A V of glass presses on an open book, and each 3 mm pane needs an edge member along its top, 120 a year. Take the pane's lower face and its top edge as datum. Two upright end plates stand 388 mm apart; each offers M3 screws at 10 and 22 mm beyond the glass edge, 5 mm above the lower face. The pane must be covered by no more than 12 mm, with 1 mm of foam on top. Nothing may stand below the glass, where the page lies, nor more than 16 mm above its lower face, where a camera looks past. The book pushes the pane upward, and about 25 N of that reaches this member, spread along its length.

Everything fits within 40 x 10 mm flat bar of 6061, so I saw it to 388 mm and machine only what the glass needs. Its underside is flush with the pane's lower face, and its top stays 6 mm under the camera's line.

A rebate 13 mm wide and 4 mm deep takes the glass and its foam. It covers 11 mm of the pane and leaves 2 mm beyond its edge, so the glass never touches metal there.

Two M3 threads in each end, 12 mm apart, keep the bar from turning as the glass lifts its edge; one screw would not. A row of thirteen 12 mm holes takes out about 40 g of hanging weight. Even if it were as slim all along as at a hole, the bar would bend by only about 0.2 mm under 25 N. It is black anodised, so that it throws little light back at the lens.

The part in FreeCAD (millimetres):

```python
"""Top bar."""

import FreeCAD as App
import Part
from FreeCAD import Vector

DOWN = Vector(0, 0, -1)
SIDES = (-1, 1)
PITCH = {2.5: 0.45, 3: 0.5, 4: 0.7, 5: 0.8, 6: 1, 8: 1.25}
PLATEN_L = 408
PLATE_T = 10
V_ARM = 342
GLASS_T = 3
TAPE_T = 1
REBATE_S = 315
TOP_BAR_W, TOP_BAR_SCREWS, TOP_BAR_HOLE_S, TOP_BAR_HOLE_D, TOP_BAR_PITCH = 40, (323, 335), 328, 12, 28


def pair(half, middle=0):
    return middle - half, middle + half


def drilled(points, out, d, depth):
    return [Part.makeCylinder(d / 2, depth, point, -out) for point in points]


def tapped(points, out, m, depth):
    pitch = PITCH[m]
    return drilled(points, out, m, depth) + drilled(points, out, m - pitch, depth + 3.5 * pitch)


def block(xs, ys, zs):
    return Part.makeBox(xs[1] - xs[0], ys[1] - ys[0], zs[1] - zs[0], Vector(xs[0], ys[0], zs[0]))


TOP_BAR_L = PLATEN_L - 2 * PLATE_T
REBATE_N = GLASS_T + TAPE_T


def make_top_bar():
    """x runs up the page, from the bar's upper edge, 29 mm beyond the glass edge; z = 0 is the pane's lower face."""
    bar = block((-TOP_BAR_W, 0), pair(TOP_BAR_L / 2), (0, PLATE_T))
    bar = bar.cut(block((-TOP_BAR_W, REBATE_S - V_ARM), pair(TOP_BAR_L / 2), (0, REBATE_N)))
    points = [Vector(TOP_BAR_HOLE_S - V_ARM, k * TOP_BAR_PITCH, 0) for k in range(-6, 7)]
    holes = drilled(points, DOWN, TOP_BAR_HOLE_D, PLATE_T)
    for side in SIDES:
        points = [Vector(s - V_ARM, side * TOP_BAR_L / 2, PLATE_T / 2) for s in TOP_BAR_SCREWS]
        holes += tapped(points, Vector(0, side, 0), 3, 11)
    for hole in holes:
        bar = bar.cut(hole)
    return bar.removeSplitter()


result = make_top_bar()
Part.show(result)
```
